This standing shaft supports a drum motor's cable end and leads its wires out: a 7 mm sheath and one 2 mm wire. Distances are from its inner end.

- 0–34 mm: casting with 30 mm bore, 8 x 7 x 25 mm key below; wires enter from above at 17 mm.
- 37–53 mm: 30 mm ball bearing; its standing inner ring must slide 1 mm inward.
- 53.5–79 mm: pressed seal sleeve, 29.955 mm bore.
- From 79 mm: 20 mm bracket plate, 25 mm slot, 2,500 N.
- 105–110 mm: hooked collar, 22.4 mm inside, retains the junction box.
- 114–142 mm: box, 25 mm bore for 20 mm, then 22 mm; 19 x 2 mm O-ring at 139 mm.
- The box swings 90 degrees each way. A 5.5 mm dog point at 130 mm, 10 mm from the axis, starts below and limits it.
- A 15.2 x 8 mm rubber bush dams 20 mm of resin round the wires.
- Wash-down outside; 600 yearly.

Wash water reaches the bracket end, so I use stainless steel 304, turned, then drilled and milled.

The 12 mm bore passes sheath and wire side by side, 9 mm together. Bending at the bearing is 2,500 N × 44 mm = 110 N m, and 110,000 / 2,580 mm³ gives 43 MPa.

The inner seat is 30.025 mm for a press fit. Its keyway lies opposite the wire hole and leaves 5 mm of wall. A 36 mm collar, 2 mm thick, stops the casting and ends 1 mm before the bearing, whose ring slides on a 29.98 mm journal.

The 25 mm square starts at 79 mm, where its shoulder stops the bracket. A neck of 22 mm holds the hooked collar. The dog point runs in a part groove 6 mm wide, whose round ends stop the box.

At the outer end the bore widens to 14 mm for 30 mm. The step supports the bush while the resin is poured. The O-ring groove leaves 2.5 mm of wall there.

CAD program (OpenSCAD, mm):

```openscad
// Hollow shaft, stood on its inner end: z runs outward, and +x points up in the motor.

$fn = 96;
eps = 0.01;

PRESS = 0.025;
DRUM_JOURNAL_PLAY = 0.02;
SEAT_PLAY = 0.05;
DRUM_BEARING = [30, 62, 16];
LOCATING_KEY = [25, 8, 7, 4];
FACE = 400;
HUB_L = 24;
BEARING_Z = 1;
BEARING_X = FACE / 2 + BEARING_Z - DRUM_BEARING[2];
CORE_L = 140;
CORE_X = 22;
MOTOR_NECK_Z = 64;
SHAFT_D = 30;
SQUARE = 25;
STAND_OFF = 3;  // the flats' shoulders keep the brackets off the turning hubs
SHOULDER_D = 36;
END_FLOAT = 1;
SHAFT_BORE = 12;
HOLLOW_SEAT = 34;
SQUARE_X = FACE / 2 + HUB_L + STAND_OFF;
HOLLOW_X = CORE_L - CORE_X + MOTOR_NECK_Z - HOLLOW_SEAT;
BOX_X = 262;
COLLAR_GAP = 4;
COLLAR_T = 5;
COLLAR_NECK = 22;
COLLAR_PLAY = 0.4;
BOX_SEAT = 25;
BOX_SEAT_L = 20;
// the set screw's dog runs in a part groove, whose ends stop the box
STOP_D = 20;
STOP_W = 6;
STOP_END_R = 6;
BOX_SWING = 90;
O_RING = [19, 2];
O_RING_Z = 24;
O_RING_GROOVE = 2.65;
O_RING_BORE = 22;
BOX_FLOOR = 28;
SET_SCREW_Z = 16;
DOG_D = 5.5;
LEAD_SEAL_D = 14;
LEAD_SEAL_L = 20;
BUSH_L = 8;

function toward(p, q, d) = p + d * (q - p) / norm(q - p);

// Half section [radius, z] from corners [diameter, z], listed up the outside and down the bore; a third size chamfers the corner.
function contour(corners) =
    let (n = len(corners), points = [for (c = corners) [c[0] / 2, c[1]]])
    [for (k = [0 : n - 1])
        let (c = corners[k], p = points[k])
        each len(c) > 2
            ? [toward(p, points[(k + n - 1) % n], c[2]), toward(p, points[(k + 1) % n], c[2])]
            : [p]];

// Points of an arc, without its last one.
function arc(centre, r, from, to) =
    let (n = ceil(abs(to - from) / 360 * $fn))
    [for (i = [0 : n - 1])
        let (a = from + (to - from) * i / n)
        centre + r * [cos(a), sin(a)]];

module groove(inner, outer, z, width) {
    translate([0, 0, z])
        linear_extrude(width)
            difference() {
                circle(d = outer);
                circle(d = inner);
            }
}

// The round-ended keyway of a shaft, on +x.
module key_seat(key, d, z) {
    translate([d / 2 - key[3], 0, z])
        rotate([0, 90, 0])
            linear_extrude(key[2])
                hull()
                    for (side = [-1, 1])
                        translate([side * (key[0] - key[1]) / 2, 0])
                            circle(d = key[1]);
}

SHAFT_JOURNAL = SHAFT_D - DRUM_JOURNAL_PLAY;
HOLLOW_PRESS = SHAFT_D + PRESS;
HOLLOW_SHOULDER = BEARING_X - END_FLOAT - HOLLOW_X;

function shaft_corners(x, press, seat, shoulder) = [
    [SHAFT_D - 1, 0], [press, 1.5], [press, seat],
    [SHOULDER_D, seat, 0.5], [SHOULDER_D, shoulder, 0.5],
    [SHAFT_JOURNAL, shoulder], [SHAFT_JOURNAL, SQUARE_X - x - 1], [SHAFT_D - 0.2, SQUARE_X - x]
];

BOX_Z = BOX_X - HOLLOW_X;
HOLLOW_L = BOX_Z + BOX_FLOOR;
BUSH_Z = HOLLOW_L - 2 - LEAD_SEAL_L - BUSH_L;
SHEATH_Z = HOLLOW_SEAT / 2;
HOLLOW_SHAFT = contour([
    [SHAFT_BORE, 0],
    each shaft_corners(HOLLOW_X, HOLLOW_PRESS, HOLLOW_SEAT, HOLLOW_SHOULDER),
    [SHAFT_D - 0.2, BOX_Z],
    [BOX_SEAT - SEAT_PLAY, BOX_Z],
    [BOX_SEAT - SEAT_PLAY, BOX_Z + BOX_SEAT_L, 0.3],
    [O_RING_BORE - SEAT_PLAY, BOX_Z + BOX_SEAT_L],
    [O_RING_BORE - SEAT_PLAY, HOLLOW_L, 0.5],
    [LEAD_SEAL_D, HOLLOW_L, 1],
    [LEAD_SEAL_D, BUSH_Z],
    [SHAFT_BORE, BUSH_Z]
]);
HOLLOW_GROOVES = [
    [COLLAR_NECK, BOX_Z - COLLAR_GAP - COLLAR_T - COLLAR_PLAY, COLLAR_T + 2 * COLLAR_PLAY],
    [O_RING[0], BOX_Z + O_RING_Z, O_RING_GROOVE]
];
STOP_Z = BOX_Z + SET_SCREW_Z - STOP_W / 2;
STOP_PATH = STOP_D / 2 + STOP_END_R;
DOG_EDGE = norm([STOP_D / 2, DOG_D / 2]);
// the dog's edge meets the groove's round end
STOP_HALF = BOX_SWING + atan(DOG_D / STOP_D)
    - acos((pow(DOG_EDGE, 2) + pow(STOP_PATH, 2) - pow(STOP_END_R, 2)) / (2 * DOG_EDGE * STOP_PATH));
KEY_BELOW = [0, 0, 180];  // the hollow shaft's key lies opposite the leads

module square_cut(z0, z1) {
    translate([0, 0, z0])
        linear_extrude(z1 - z0)
            difference() {
                circle(SHAFT_D);
                square(SQUARE, center = true);
            }
}

module stop_groove() {
    from = 180 - STOP_HALF;
    to = 180 + STOP_HALF;
    translate([0, 0, STOP_Z])
        linear_extrude(STOP_W)
            polygon(concat(
                arc([0, 0], STOP_PATH + STOP_END_R, from, to),
                arc(STOP_PATH * [cos(to), sin(to)], STOP_END_R, to, to + 180),
                arc([0, 0], STOP_PATH - STOP_END_R, to, from),
                arc(STOP_PATH * [cos(from), sin(from)], STOP_END_R, from + 180, from + 360)
            ));
}

difference() {
    rotate_extrude()
        polygon(HOLLOW_SHAFT);
    square_cut(SQUARE_X - HOLLOW_X, BOX_Z + eps);
    rotate(KEY_BELOW)
        key_seat(LOCATING_KEY, SHAFT_D, HOLLOW_SEAT / 2);
    for (g = HOLLOW_GROOVES)
        groove(g[0], SHOULDER_D, g[1], g[2]);
    stop_groove();
    // the leads come in here
    translate([0, 0, SHEATH_Z])
        rotate([0, 90, 0])
            rotate([0, 0, 180 / $fn])
                cylinder(d = SHAFT_BORE, h = SHAFT_D);
}
```
